In a servo's gear train this wheel takes the drive from a 15-tooth pinion, module 0.4, 20°, shift +0.3, on a 16 mm centre distance. It passes up to 0.75 N·m at 58 N tooth force to its own, smaller pinion, whose end is 6.53 mm across.

Heights are from the top of the flat wheel that turns underneath. The driving pinion's teeth end at 2.6. Above them, on the same shaft, an 11.2 mm gear begins at 2.7, and a 26.2 mm wheel at 8.8.

Our wheel's axis also holds a fixed plastic hood: 9.6 mm across up to 2.8, offset 0.7 mm, then a concentric 6.4 mm boss up to 6.0. The small pinion starts just above that boss, at 6.1. Greased, 20,000 a year.

The teeth are driven low down, but the small pinion can only start above the hood. A flat wheel can't join the two, so this one is a hat.

Its brim carries the teeth: 2 × 16 / 0.4 less 15 gives 65, shifted by −0.3 to match. It is 1.7 mm thick, which leaves 0.5 mm to the wheel below and 0.5 to the gear above. The crown is 18 mm outside, 1.4 mm clear of the 11.2 mm gear, and 14.5 inside, 1.75 mm clear of the offset hood. Its 2 mm roof has a 6.5 mm bore, into which the pinion is pressed with 0.03 mm of interference. The top stays 0.7 mm under the large wheel.

It is turned in two holdings from 16MnCr5, hobbed, case-hardened and ground. Fillets of 0.5 mm ease the corners where brim and roof meet the wall.

CAD program (CadQuery, mm):

```python
"""Second wheel. A hat, which covers the fixed plastic hood.

Z = 0 is the brim's underside, 0.5 above the top of the flat wheel underneath.
FIRST_Z, TRAIN_TOP and the levels worked out from them count from the servo's underside."""

from math import acos, cos, pi, radians, sin, tan
import cadquery as cq


class Gear:
    """Involute spur teeth; the profile shift is in modules."""

    def __init__(self, module, teeth, shift=0):
        self.module = module
        self.teeth = teeth
        self.shift = shift

    @property
    def pitch_d(self):
        return self.module * self.teeth

    @property
    def tip_d(self):
        return self.pitch_d + 2 * self.module * (1 + self.shift)

    @property
    def root_d(self):
        return self.pitch_d - 2 * self.module * (1.25 - self.shift)


LEAD_IN = 0.3
SECOND_WHEEL = Gear(0.4, 65, -0.3)
PRESSURE_ANGLE, BACKLASH = 20, 0.025  # backlash comes off each tooth
WHEEL_GAP, THIRD_GAP = 0.5, 0.7  # between faces that pass over each other; 0.2 or more stays when all end play is taken up
FIRST_Z, TRAIN_TOP = 38.2, 51.2
FIRST_WHEEL_T, SECOND_WHEEL_T, THIRD_WHEEL_T = 1.2, 1.7, 3
SECOND_Z = FIRST_Z + FIRST_WHEEL_T + WHEEL_GAP
OUTPUT_TOP = TRAIN_TOP - THIRD_WHEEL_T - THIRD_GAP
DRUM_D, DRUM_BORE, DRUM_H, DRUM_ROOF = 18, 14.5, OUTPUT_TOP - SECOND_Z, 2
SECOND_SEAT_D = 6.5
SHOULDER_R = 0.5


def polar(r, angle):
    return r * cos(angle), r * sin(angle)


def bore(d, z0, z1):
    """What a round hole takes away, from its mouth at z0, with a lead-in, to z1."""
    way = 1 if z1 > z0 else -1
    return (
        cq.Workplane("XZ")
        .polyline([(0, z0), (d / 2 + LEAD_IN, z0), (d / 2, z0 + way * LEAD_IN), (d / 2, z1), (0, z1)])
        .close()
        .revolve(360, (0, 0, 0), (0, 1, 0))
    )


def teeth(gear):
    """The gear's outline, with a tooth on +X and rounded roots."""
    angle, step = radians(PRESSURE_ANGLE), 2 * pi / gear.teeth
    base, root, tip = gear.pitch_d / 2 * cos(angle), gear.root_d / 2, gear.tip_d / 2
    foot = max(base, root + 0.3 * gear.module)
    thickness = gear.module * (pi / 2 + 2 * gear.shift * tan(angle)) - BACKLASH

    def half(r):
        roll = acos(min(base / r, 1))
        return thickness / gear.pitch_d + tan(angle) - angle - tan(roll) + roll

    middle = (foot + tip) / 2
    # each arc's middle and end; it starts where the last one ended
    arcs = [
        [(middle, -half(middle)), (tip, -half(tip))],
        [(tip, 0), (tip, half(tip))],
        [(middle, half(middle)), (foot, half(foot))],
        [(root, step / 2), (foot, step - half(foot))],
    ]
    outline = cq.Workplane("XY").moveTo(*polar(foot, -half(foot)))
    for k in range(gear.teeth):
        for arc in arcs:
            outline = outline.threePointArc(*[polar(r, k * step + a) for r, a in arc])
    return outline.close()


def circle_at(d, z):
    """Picks the round edge of that diameter at that level."""
    return lambda e: e.geomType() == "CIRCLE" and abs(2 * e.radius() - d) < 0.01 and abs(e.Center().z - z) < 0.01


drum = cq.Workplane("XY").circle(DRUM_D / 2).extrude(DRUM_H).faces(">Z").edges().chamfer(LEAD_IN)

result = (
    teeth(SECOND_WHEEL)
    .extrude(SECOND_WHEEL_T)
    .union(drum)
    .edges()
    .filter(circle_at(DRUM_D, SECOND_WHEEL_T))
    .fillet(SHOULDER_R)
    .cut(bore(DRUM_BORE, 0, DRUM_H - DRUM_ROOF))
    .edges()
    .filter(circle_at(DRUM_BORE, DRUM_H - DRUM_ROOF))
    .fillet(SHOULDER_R)
    .cut(bore(SECOND_SEAT_D, DRUM_H, 0))
)
```
